A mobile robot has a sensor slot all round its body. Design the slot's floor, which also holds the upper edge of the body's covers. Datum: the robot's centre, at the floor's upper face.

- Hung from four M6 pillars at (±195, ±205).
- Covers: one at each end reaches round the corners, with inner faces at x ±253 and y ±328; between them a flat one on each side lies against the floor's folded edge. Their M4 screws enter from the sides at y ±174 and ±226, 36 mm down.
- Two lidars, 66 mm across, stand at (212, 287) and (−212, −287). Each must come in level from its corner, its lower end 37 mm below the floor's upper face, and then rise 42 mm into place.
- Four frame posts, 30 mm in x and 60 mm in y, pass through at (±152.5, −115) and (±120, 225), all within x ±167.5 and y −145 to 255. The floor is lowered over them.
- M4 threads for the slot's inner wall at (±90, ±275) and (±200, ±120), and for light projectors at (24, −276.5), (201.5, 24), (−24, 276.5) and (−201.5, −24).
- Only light loads; indoors; 200 a year.

Everything here mounts to one level face or to the sides, so a single sheet with its edges folded down serves. It is 2 mm 5052, laser-cut and powder coated black.

- **Skirts:** the two side skirts go 48 mm down, 12 mm past the cover screws, and are 480 mm long to take all four screws a side. The end skirts need only 20 mm. All stand 0.25 mm inside x ±253 and y ±328, so that the end covers slip on; the flat side covers are screwed up against them.
- **Middle:** a 340 × 518 window passes the posts with 2.5 mm to spare at the sides, and leads reach the sensors through it. The rim that remains is 83 mm wide at the sides and 69 mm at the ends, skirts included.
- **Lidar corners:** two opposite corners are cut away from x 172 and y 247, which leaves 7 mm round a lidar. The skirts end short of these cuts.
- **Threads:** 2 mm sheet is too thin to tap well, so pressed-in nuts take every M4 screw. Four more, beside the cut corners, are for closing plates.

The part in build123d (millimetres):

```python
"""Slot floor. Black floor of the slot; the covers are screwed to its skirts."""

import math
from build123d import *

Z = Vector(0, 0, 1)
SIDES = (1, -1)


def four(x, y):
    return [(i * x, j * y) for j in SIDES for i in SIDES]


CLEAR = {3: 3.4, 4: 4.5, 5: 5.5, 6: 6.6, 8: 9}
CLINCH = {3: (4.2, 6.3, 1.5), 4: (5.4, 7.9, 2), 6: (8.7, 11, 4)}  # shank, body, height
BODY_W, BODY_L, BODY_R = 510, 660, 45
SKIN = 2  # thickness of this sheet, and of the covers
INNER_X, INNER_Y = BODY_W / 2 - SKIN, BODY_L / 2 - SKIN
SKIRT_PLAY = 0.25  # inside the end covers
SLOT_Z = 387
SEAM_Y = 200
SEAM_TO_SCREW, COVER_SCREW_Z = 26, 351
END_SCREW_Y, SIDE_COVER_SCREW_Y = SEAM_Y + SEAM_TO_SCREW, SEAM_Y - SEAM_TO_SCREW
HANGERS = four(195, 205)
LINER_INSET = 40
LINER_X, LINER_Y = BODY_W / 2 - LINER_INSET, BODY_L / 2 - LINER_INSET
LINER_TABS = [(-90, -LINER_Y + 15), (90, -LINER_Y + 15), (LINER_X - 15, -120), (LINER_X - 15, 120)]
SLOT_WINDOW, SKIRT_HALF = (340, 518, 45), 160
NOTCH_AT, NOTCH_R, CORNER_SCREWS = (172, 247), 38, [(150, 272), (197, 225)]  # a lidar comes in at the cut corner and rises past the floor
PROJECTOR_OUT = 12
PROJECTOR_DIP = 45
PROJECTOR_PIVOT = 36
PROJECTOR_IN = PROJECTOR_PIVOT * math.cos(math.radians(PROJECTOR_DIP)) - PROJECTOR_OUT
PROJECTOR_FOOT = 24


def outline(corners, radii=0):
    """A closed outline; radii: one for all corners, or one for each."""
    radii = radii if isinstance(radii, (list, tuple)) else [radii] * len(corners)
    with BuildSketch() as sketch:
        with BuildLine():
            Polyline(*corners, close=True)
        make_face()
        for corner, radius in zip(corners, radii):
            if radius:
                fillet(sketch.vertices().sort_by_distance(Vector(*corner))[0], radius)
    face = sketch.face()
    return face if face.normal_at().Z > 0 else -face


def folded(line, t, radii=None):
    """The section of sheet t thick along its middle line; the inside radii are t unless given."""
    points = [Vector(*p) for p in line]
    ways = [(b - a).normalized() for a, b in zip(points, points[1:])]
    radii = [0, *(radii or [t] * (len(points) - 2)), 0]
    corners, rounds = [], []
    for side in SIDES:
        rows = list(zip(points, [ways[0], *ways], [*ways, ways[-1]], radii))
        for point, before, after, radius in rows[::side]:
            corner = point + Z.cross(before + after) * (side * t / 2 / (1 + before.dot(after)))
            corners.append((corner.X, corner.Y))
            rounds.append(radius and radius + t * (side * before.cross(after).Z < 0))
    return outline(corners, rounds)


def rounded(w, h, r, at=(0, 0)):
    with BuildSketch() as sketch:
        with Locations(at):
            RectangleRounded(w, h, r) if r else Rectangle(w, h)
    return sketch.face()


def discs(d, points):
    with BuildSketch() as sketch:
        with Locations(*points):
            Circle(d / 2)
    return sketch.sketch


def cut(shape, plane=Plane.XY, depth=None):
    """Cuts the shape, drawn on the plane, to a depth below it or right through the piece."""
    extrude(plane * shape, amount=depth or 2000, dir=-plane.z_dir, both=not depth, mode=Mode.SUBTRACT)


def drill(d, points, plane=Plane.XY, depth=None):
    cut(discs(d, points), plane, depth)


def both_ends(points):
    """The points, and the same turned half a turn about the robot's middle."""
    return [*points, *((-x, -y) for x, y in points)]


PROJECTOR_SITES = [Rot(0, 0, 90 * k) * Pos(0, PROJECTOR_IN - (LINER_Y, LINER_X)[k % 2], SLOT_Z) for k in range(4)]
PROJECTOR_FEET = [tuple((site * Pos(PROJECTOR_FOOT, 0, 0)).position)[:2] for site in PROJECTOR_SITES]
FLOOR_X, FLOOR_Y, FLOOR_R = INNER_X - 2 * SKIN - 1, INNER_Y - 2 * SKIN - 1, BODY_R - 3 * SKIN - 1
SKIRT_X = INNER_X - SKIRT_PLAY
SKIRT_NUTS_Y = [s * y for y in (END_SCREW_Y, SIDE_COVER_SCREW_Y) for s in SIDES]

middle = -SKIN / 2
with BuildPart() as floor:
    extrude(rounded(2 * FLOOR_X, 2 * FLOOR_Y, FLOOR_R), amount=-SKIN)
    for s in SIDES:
        side, end = s * (SKIRT_X + middle), s * (INNER_Y - SKIRT_PLAY + middle)
        extrude(Plane.XZ * folded([(side - s * 20, middle), (side, middle), (side, COVER_SCREW_Z - SLOT_Z - 12)], SKIN), amount=END_SCREW_Y + 14, both=True)
        extrude(Plane.YZ * folded([(end - s * 20, middle), (end, middle), (end, -20)], SKIN), amount=SKIRT_HALF, both=True)
        cut(rounded(4 * NOTCH_R, 4 * NOTCH_R, NOTCH_R, tuple(s * (edge + 2 * NOTCH_R) for edge in NOTCH_AT)))
    cut(rounded(*SLOT_WINDOW))
    drill(CLEAR[6], HANGERS)
    drill(CLINCH[4][0], [*both_ends(LINER_TABS), *both_ends(CORNER_SCREWS), *PROJECTOR_FEET])
    drill(CLINCH[4][0], [(y, COVER_SCREW_Z - SLOT_Z) for y in SKIRT_NUTS_Y], Plane.YZ)

result = floor.part
```
